Two sliding greenhouse doors meet in the middle of a doorway. Each leaf needs a pull on both faces, all four alike, or 12,000 a year.

- Each pair shares two M4 screws through the leaf, one above the other, 180 mm apart and 20 mm from the leaf's meeting edge.
- With the doors shut, the two leaves' screw lines are 41 mm apart. Gloved fingers need 25 mm between the neighbouring pulls.
- With a door open, the inner pull stands beside a door post, whose inner face is 33 mm behind the leaf and whose side is 9.5 mm from the pull's screw line. Fingers need 25 mm between the post's inner face and the grip.
- A stiff door catch takes a sideways pull of 60 N.
- Wet hands, soil and weather.

Finger room sets both main sizes. Behind the leaf, 33 mm of post and 25 mm of fingers ask for at least 58 mm under the grip, so I make it 60. Between the shut doors, pulls up to 16 mm wide would leave 25 mm; at 14 mm they leave 27, and an inner pull clears the side of its post by 2.5 mm.

A strap of 5052-H32 sheet, 3.04 mm thick, does this with a blank and a few bends. The legs lean inward from the feet to a straight grip about 100 mm long, and the bends have an inner radius of one thickness at the feet and two at the grip, which this temper takes without cracking.

Each foot has a 4.5 mm hole and corners rounded by 6 mm. The shape is symmetrical, so it fits either leaf and either face.

Left square as cut, the strap's long edges could slice a wet hand, so its outline is rounded by 0.5 mm on both faces. The blanks are tumbled to about this radius before bending, which also takes the burrs off the holes.

The 60 N acts across the strap's 14 mm, its stiff way. Shared by two legs, 30 N x 60 mm / 98 mm³ gives about 18 MPa in the legs. The flat feet take the same 1800 N·mm as twist, which is harder on them: for a strip of these proportions, 1800 / (0.29 x 14 x 3.04²) gives about 48 MPa of shear, roughly half of the 92 MPa at which this temper yields.

The model, in CadQuery:

```python
"""Handle. A strap pull, one on each face of a leaf.
x runs up the leaf from midway between the screws, y away from the leaf's face"""

import math

import cadquery as cq

SCREW_HOLE = 4.5
STOUT = 3.04
HANDLE_PITCH = 180
HANDLE_W = 14
HANDLE_H = 60
EDGE_R = 0.5  # from tumbling the blank

foot, grip = HANDLE_PITCH / 2, HANDLE_PITCH / 2 - 38

# Edge view of the sheet with sharp corners; the metal lies above the line
outside = [(-foot - 10, 0), (14 - foot, 0), (-grip, HANDLE_H), (grip, HANDLE_H), (foot - 14, 0), (foot + 10, 0)]
slope = math.atan2(HANDLE_H, foot - 14 - grip)
miter = STOUT * math.tan(slope / 2)
inside = [
    (foot + 10, STOUT),
    (foot - 14 + miter, STOUT),
    (grip + miter, HANDLE_H + STOUT),
    (-grip - miter, HANDLE_H + STOUT),
    (14 - foot - miter, STOUT),
    (-foot - 10, STOUT),
]
strap = cq.Workplane("XY").polyline(outside + inside).close().extrude(HANDLE_W / 2, both=True)

# Bends: height of the corner pair, radius
for y, radius in (
    (0, 2 * STOUT),
    (STOUT, STOUT),
    (HANDLE_H, 2 * STOUT),
    (HANDLE_H + STOUT, 3 * STOUT),
):
    strap = (
        strap.edges("|Z")
        .filter(lambda e: abs(e.Center().x) < foot and abs(e.Center().y - y) < 0.01)
        .fillet(radius)
    )

# Rounded ends, rounded edges all along the strap, and screw holes
result = (
    strap.edges("|Y")
    .fillet(6)
    .faces("|Z")
    .edges("not |Y")
    .fillet(EDGE_R)
    .copyWorkplane(cq.Workplane("XZ"))
    .pushPoints([(-foot, 0), (foot, 0)])
    .hole(SCREW_HOLE)
)
```
